- Outer half of a gesturing robot's hand, seen from the side by visitors.
- Datum: the plane where the two halves meet, and the wrist line; sizes run outward and downward from them.
- The other half's outline: 50 mm wide at the wrist, 66 at the palm, then four fingers 14 mm wide at ±7.8 and ±23.4, with tips 112 mm down (outer two 104).
- It has a lip 2 mm high, 1.25 to 2.35 mm inside the skin, from 4.2 to 42.4 mm down.
- An aluminium strip runs inside, from 3 to 9.35 mm outward. It has 3.9 mm holes 13.5 mm down on the middle line, and 38.5 mm down at ±12. One of the lower two is taken by the thumb, on a different side for each hand. The tapping screws are 3.5 x 16 and come from the other half, with 2.5 mm of it between their heads and the strip.
- Visitors pull with 100 N.
- 800 a year, half of them for left hands.

One moulding for both hands halves the tooling, so everything is symmetrical about the middle line, including a boss at each of the three holes. Each hand uses two of them.

The half is an ABS shell with 2.5 mm walls and hollow fingers, open toward the parting plane so that it leaves the tool straight. Its level ends lean by a degree for the same reason.

The bosses are 7 mm across at the tip and rest on the strip, so the screws clamp plastic to metal and don't pull the shell inward. Their cored holes suit 3.5 mm tapping screws and are 8 mm deep or more. A 100 N pull is worst at the fingertips, 112 mm down, where it turns the half about its upper boss. With no help from the cement, the lower screw then carries 100 × (112 − 13.5) / (38.5 − 13.5) = 394 N. Of its 16 mm, 8.85 lie in the other half and the strip and about 3 are its point, which leaves 4 mm of full thread. That is 394 / (π × 3.5 × 4) = 9 MPa, and ABS bears 20 MPa or more in shear, so it holds.

A rebate 1.15 mm inside the skin takes the other half's lip with 0.1 mm to spare and keeps the edges level. A rebate only as long as the lip leaves the lip's ends no play, and they can jam. They need 0.3 mm each, so the rebate runs past the lip, by about 1 mm at the top and 0.45 mm at the bottom. The fingers have no screws, so they are cemented. Each half ends 0.1 mm short of the parting plane, so the cement has 0.2 mm to fill: it must be one thickened with ABS, not a thin solvent.

The model, in build123d:

```python
"""Hand back, drawn where it hangs on the robot: z = 0 is the shoulder's axis and y = 0 the robot's middle.
The parting plane is y = -223 and the wrist line z = -445.5; outward is -y and downward is -z. The spine is the aluminium strip."""

import math
from bisect import bisect
from functools import cache
from build123d import *

UPPER_ARM = (
    (-245, 32, 24, 17, 2.5, -222), (-205, 32.5, 27, 23, 2.5, -219), (-176, 33, 31, 21, 2.5, -217), (-120, 39, 35, 18, 2.5, -213), (-85, 42, 37, 18, 2.6, -209),
    (-47, 44, 37, 22, 2.8, -204), (-13, 44, 31, 19, 3, -199), (5, 41, 25, 16, 2.8, -196), (22, 32, 15, 12, 2.5, -192), (32, 21, 10, 9, 2.2, -189), (37, 12, 7, 6, 2.1, -187))
FOREARM = (
    (-445, 27, 25, 25, 2.3, -220), (-438, 30, 29, 28, 2.3, -221), (-426, 32, 32, 31, 2.3, -222), (-390, 33, 32, 32, 2.3, -225), (-322, 34, 31, 31, 2.4, -231),
    (-254, 35, 30, 26, 2.5, -233), (-215, 35, 31, 27, 2.5, -231), (-195, 34, 30, 25, 2.5, -228), (-175, 33, 25, 21, 2.5, -224))
PALM = ((-503, 26, 9, 3, 3, -223), (-499, 31, 17, 6, 3, -223), (-492, 33, 21, 12, 3, -223), (-480, 33, 23, 32, 2.8, -223), (-462, 29, 24, 30, 2.4, -223), (-445.5, 25, 21, 27, 2.3, -223))
FINGER = ((-558, 2, 2, 2, 2, -223), (-555, 4.5, 4.5, 5.5, 2, -223), (-548, 6.5, 9, 9, 2, -223), (-535, 7, 14, 10, 2, -223), (-515, 7, 17, 8, 2, -223), (-496, 7, 16, 7, 2, -223), (-486, 6, 13, 7, 2, -223))
FINGERS = ((-23.4, 8), (-7.8, 0), (7.8, 0), (23.4, 8))  # place across the hand and shortening
THUMB_WELL = 11
THUMB_SOCKETS = ((-12, -484), (12, -484))
WALL = 2.5  # mouldings
DRAFT = 1.5
SEAM = 0.1
REBATE, LIP, LIP_HIGH = 1.15, (1.25, 2.35), 2  # lap joints: the front half's rebate and the rear half's lip, measured in from the skin
BIG = 2000
LOW = (Align.CENTER, Align.CENTER, Align.MIN)
FRONT, REAR = -1, 1
SIDES = (1, -1)  # the hand's two edges, toward +x and -x
SHOULDER_HOLE = 53
WELL, BOSS = 9, 7  # screw wells and bosses for 3.5 mm tapping screws
PILOT, PILOT_DRAFT = {2.9: 2.35, 3.5: 2.85}, 0.6
ELBOW = Plane((0, -227, -208), z_dir=(0, 60, 43))  # the slanted seam
ARM_SCREWS = {UPPER_ARM: (-97, -165), FOREARM: (-310, -395), PALM: (-459,)}
ARM_LAPS = {UPPER_ARM: (-205, 22), FOREARM: (-436, -215), PALM: (-488, -450)}
THICK = 6.35
CLEAR = {3: 3.4, 3.5: 3.9, 4: 4.5, 5: 5.5, 6: 6.6, 8: 9}
SPINE_X = 226


def sin(angle):
    return math.sin(math.radians(angle))


def cos(angle):
    return math.cos(math.radians(angle))


def tan(angle):
    return math.tan(math.radians(angle))


def ease(t):
    t = min(max(t, 0), 1)
    return t * t * (3 - 2 * t)


@cache
def fine(rows):
    """Rows about a millimetre apart, on smooth curves that pass through the given ones and never overshoot them."""
    steps = [math.hypot(b[0] - a[0], max(abs(v - u) for u, v in zip(a[1:], b[1:]))) for a, b in zip(rows, rows[1:])]
    rates = [[(v - u) / h for u, v in zip(a, b)] for a, b, h in zip(rows, rows[1:], steps)]
    slopes = [rates[0], *([2 * p * q / (p + q) if p * q > 0 else 0 for p, q in zip(a, b)] for a, b in zip(rates, rates[1:])), rates[-1]]
    out = []
    for k, h in enumerate(steps):
        for t in (i / math.ceil(h) for i in range(math.ceil(h))):
            out.append(tuple((1 + 2 * t) * (1 - t) ** 2 * a + t * (1 - t) ** 2 * h * p + t * t * (3 - 2 * t) * b + t * t * (t - 1) * h * q
                             for a, b, p, q in zip(rows[k], rows[k + 1], slopes[k], slopes[k + 1])))
    return [*out, rows[-1]]


def row_at(table, z):
    k = min(max(bisect(table, (z,)), 1), len(table) - 1)
    a, b = table[k - 1], table[k]
    return tuple(u + (v - u) * (z - a[0]) / (b[0] - a[0]) for u, v in zip(a, b))


def spot(row, angle, side):
    """The point of a section at an angle from the parting. The section leans in from the parting, for draft."""
    z, half, front, back, n, mid = row
    depth = front if side == FRONT else back
    reach = (abs(cos(angle)) ** n + abs(sin(angle)) ** n) ** (-1 / n)
    u, v = reach * cos(angle), reach * sin(angle)
    return u * (half - tan(2 * DRAFT) * min(depth, half) * v * math.exp(-3 * v)), mid + side * depth * v, z


def sunk(table, k, angle, side, inset):
    """That point of row k moved inward, square to the skin, as (z, x, y)."""
    here = spot(table[k], angle, side)
    a = [p - q for p, q in zip(spot(table[k], angle + 0.2, side), spot(table[k], angle - 0.2, side))]
    b = [p - q for p, q in zip(spot(table[min(k + 1, len(table) - 1)], angle, side), spot(table[max(k - 1, 0)], angle, side))]
    normal = (a[1] * b[2] - a[2] * b[1], a[2] * b[0] - a[0] * b[2], a[0] * b[1] - a[1] * b[0])
    x, y, z = (p - side * inset * n / math.hypot(*normal) for p, n in zip(here, normal))
    return z, x, y


def sections(rows, side, inset, z0, z1, step, columns, past):
    """The points of evenly spaced level sections through one half of a skin, which runs past the parting by an angle."""
    table = fine(rows)
    lines = [[sunk(table, k, (180 + 2 * past) * i / columns - past, side, inset) for k in range(len(table))] for i in range(columns + 1)]
    levels = [z0, *(p[0] for p in lines[0] if z0 + 0.01 < p[0] < z1 - 0.01), z1]
    count = max(round(len(levels) / step), 4)
    heights = [row_at(list(enumerate(levels)), i * (len(levels) - 1) / count)[1] for i in range(count + 1)]
    return [[(*row_at(line, z)[1:], z) for line in lines] for z in heights]


def curve(points):
    return Edge.make_spline([Vector(p) for p in points], parameters=[i / (len(points) - 1) for i in range(len(points))])


def vault(grid):
    """A solid that arches through rows of points and is closed straight across their ends."""
    sheet = Face.make_gordon_surface([curve(points) for points in grid], [curve([points[k] for points in grid]) for k in (0, -1)])
    first, last, left, right = (sheet.edges().sort_by_distance(spot)[0] for spot in (grid[0][2], grid[-1][2], grid[2][0], grid[2][-1]))
    ends = [Face(Wire([edge, Edge.make_line(edge @ 1, edge @ 0)])) for edge in (first, last)]
    return Solid(Shell([sheet, Face.make_surface_from_curves(left, right.reversed()), *ends])).fix()


@cache
def skin(rows, side, inset, z0, z1, relief=None, step=14, columns=28, past=2):
    """One half of a body between two heights, inset from its skin. relief(x, z) raises the front."""
    grid = sections(rows, side, inset, z0, z1, step, columns, past * (1 + inset / 5))
    if relief:
        grid = [[(x, y - relief(x, z) * ease(-y / 45), z) for x, y, z in points] for points in grid]
    return vault(grid)


def skin_y(rows, side, x, z):
    """Where the skin lies in y."""
    row, low, high = row_at(fine(rows), z), 0, 180
    for _ in range(40):
        angle = (low + high) / 2
        low, high = (angle, high) if spot(row, angle, side)[0] > x else (low, angle)
    return spot(row, angle, side)[1]


CUT = Mode.SUBTRACT
MIDDLE = ((0, 0),)


def stud(d, z0, z1, spots=MIDDLE, on=Plane.XY, mode=Mode.ADD):
    with Locations(*[on.location * Pos(x, y, min(z0, z1)) for x, y in spots]):
        Cylinder(d / 2, abs(z1 - z0), align=LOW, mode=mode)


def bore(d, z0, z1, spots=MIDDLE, on=Plane.XY):
    stud(d, z0, z1, spots, on, CUT)


def drafted(d, z0, z1, spots=MIDDLE, on=Plane.XY, mode=Mode.ADD, draft=1):
    """A moulded boss or well: d across at z0, and wider toward z1."""
    ends = (d / 2, d / 2 + abs(z1 - z0) * tan(draft))
    with Locations(*[on.location * Pos(x, y, min(z0, z1)) for x, y in spots]):
        Cone(*(ends if z1 > z0 else ends[::-1]), abs(z1 - z0), align=LOW, mode=mode)


def pilot(d, mouth, floor, spots, on=Plane.XY):
    """Cored holes for tapping screws."""
    drafted(PILOT[d], mouth, floor, spots, on, CUT, -PILOT_DRAFT)


def lap_joint(rows, side, spans, gap=SEAM, inset=0):
    """Along both edges of a half shell: the rear half's lip, or the front half's rebate for it."""
    table = fine(rows)
    if side == REAR:
        corners = ((LIP[0], gap + 0.3), (LIP[1], gap + 0.3), (LIP[1], -LIP_HIGH), (LIP[0] + 0.1, -LIP_HIGH))
    else:
        corners = ((REBATE, 0.5), (WALL + 1, 0.5), (WALL + 1, -LIP_HIGH - 2 * gap), (REBATE + 0.05, -LIP_HIGH - 2 * gap))
    strips = []
    for first, last in ([bisect(table, (z,)) for z in span] for span in spans):
        count = max((last - first) // 6, 4)
        stations = [first + round((last - first) * i / count) for i in range(count + 1)]
        if side == FRONT:  # the rebate runs a row past the lip at each end, so that the lip can't jam
            stations[0], stations[-1] = first - 1, last + 1
        rings = [[(*sunk(table, k, 0, side, inset + deep)[:2], table[k][5] + y) for deep, y in corners] for k in stations]
        for s in SIDES:
            rails = [curve([(s * x, y, z) for z, x, y in line]) for line in zip(*rings)]
            ends = [Face(Wire.make_polygon([rail @ at for rail in rails])) for at in (0, 1)]
            strips.append(Solid(Shell([*(Face.make_surface_from_curves(rails[k - 1], rails[k]) for k in range(4)), *ends])).fix())
    add(strips, mode=Mode.ADD if side == REAR else CUT)


def wells(spots, floor, side, wall, d=WELL):
    """Screw wells from the outside of a shell down to WALL short of y = floor. With wall: their bodies, which stand in its room."""
    drafted(d + 2 * wall, -floor - side * (WALL - wall), -floor - side * 110, spots, Plane.XZ, CUT)


def limb_bodies(rows, side, inset):
    """Half a limb. Shoulder and fingertips are closed and the other ends open; level ends lean for draft."""
    low = rows[0][0] + (inset if rows is PALM else -inset / 2)
    high = rows[-1][0] - (inset if rows is UPPER_ARM else -inset / 2)
    body = skin(rows, side, inset, low, high, step=4 if rows is PALM else 7, columns=20, past=8)
    for z, row, way in ((low, rows[0], 1), (high, rows[-1], -1)):
        body = body.split(Plane((0, row[5], z + way * 0.2), z_dir=(0, -side * tan(1), way)))
    fingers = [Pos(x, 0, short) * skin(FINGER, side, inset, FINGER[0][0] + 2 * inset, FINGER[-1][0], step=5, columns=10, past=12) for x, short in FINGERS if rows is PALM]
    return [body, *fingers]


def limb_beyond(rows, side, gap):
    """All that lies on the other side of a limb's parting, which is flat in the hand and curved in the arm."""
    if rows is PALM:
        return Solid.make_box(BIG, BIG, BIG, Plane((-BIG / 2, PALM[0][5] + side * gap - BIG * (side == REAR), -BIG / 2)))
    line = [(row[5] + side * gap, row[0]) for row in fine(rows)[::12]]
    line = [(line[0][0], line[0][1] - 60), *line, (rows[-1][5] + side * gap + 1, rows[-1][0] + 6), (rows[-1][5] + 6, rows[-1][0] + 60)]
    with BuildPart(mode=Mode.PRIVATE) as body:
        with BuildSketch(Plane.YZ):
            with BuildLine():
                Spline(*line)
                far = line[0][0] - side * 200
                Polyline(line[-1], (far, line[-1][1]), (far, line[0][1]), line[0])
            make_face()
        extrude(amount=200, both=True)
    return body.part


def limb_wells(rows):
    """A limb's screw wells: their diameter and their spots."""
    return [(WELL, [(0, z) for z in ARM_SCREWS[rows]]), *[(THUMB_WELL, THUMB_SOCKETS)] * (rows is PALM)]


def limb_half(rows, side):
    """The outer half (FRONT) has the bosses and the inner half (REAR) the screw wells; the spine lies between them."""
    screws = [spot for _, spots in limb_wells(rows) for spot in spots]
    with BuildPart() as shell:
        add(limb_bodies(rows, side, 0))
        if (rows, side) == (UPPER_ARM, REAR):  # its wells reach past the parting
            stud(WELL + 4 * WALL, SPINE_X - 20, SPINE_X + 1, screws, Plane.XZ)
        if (rows, side) == (PALM, REAR):
            stud(THUMB_WELL + 3 * WALL, SPINE_X - 4, SPINE_X + 0.2, THUMB_SOCKETS, Plane.XZ)
        with BuildPart(mode=CUT):
            add(limb_bodies(rows, side, WALL))
            add(limb_beyond(rows, side, SEAM))
            if side == FRONT:
                drafted(BOSS, SPINE_X + THICK, SPINE_X + 60, screws, Plane.XZ, CUT)
            else:
                for d, spots in limb_wells(rows):
                    wells(spots, -SPINE_X, side, WALL, d)
        if side == FRONT:
            for x, z in screws:
                pilot(3.5, SPINE_X + THICK, -skin_y(rows, side, x, z) - WALL - 1.5, [(x, z)], Plane.XZ)
        else:
            for d, spots in limb_wells(rows):
                wells(spots, -SPINE_X, side, 0, d)
            bore(CLEAR[3.5], 0, BIG, screws, Plane.XZ)
            if rows is UPPER_ARM:
                bore(SHOULDER_HOLE, 0, BIG, on=Plane.XZ)
        lap_joint(rows, side, [ARM_LAPS[rows]])
        if rows is UPPER_ARM:
            split(bisect_by=ELBOW.offset(SEAM))
        else:
            split(bisect_by=ELBOW.offset(-SEAM), keep=Keep.BOTTOM)
    return shell.part


@cache
def make_hand_back():
    return limb_half(PALM, FRONT)


result = make_hand_back()
```
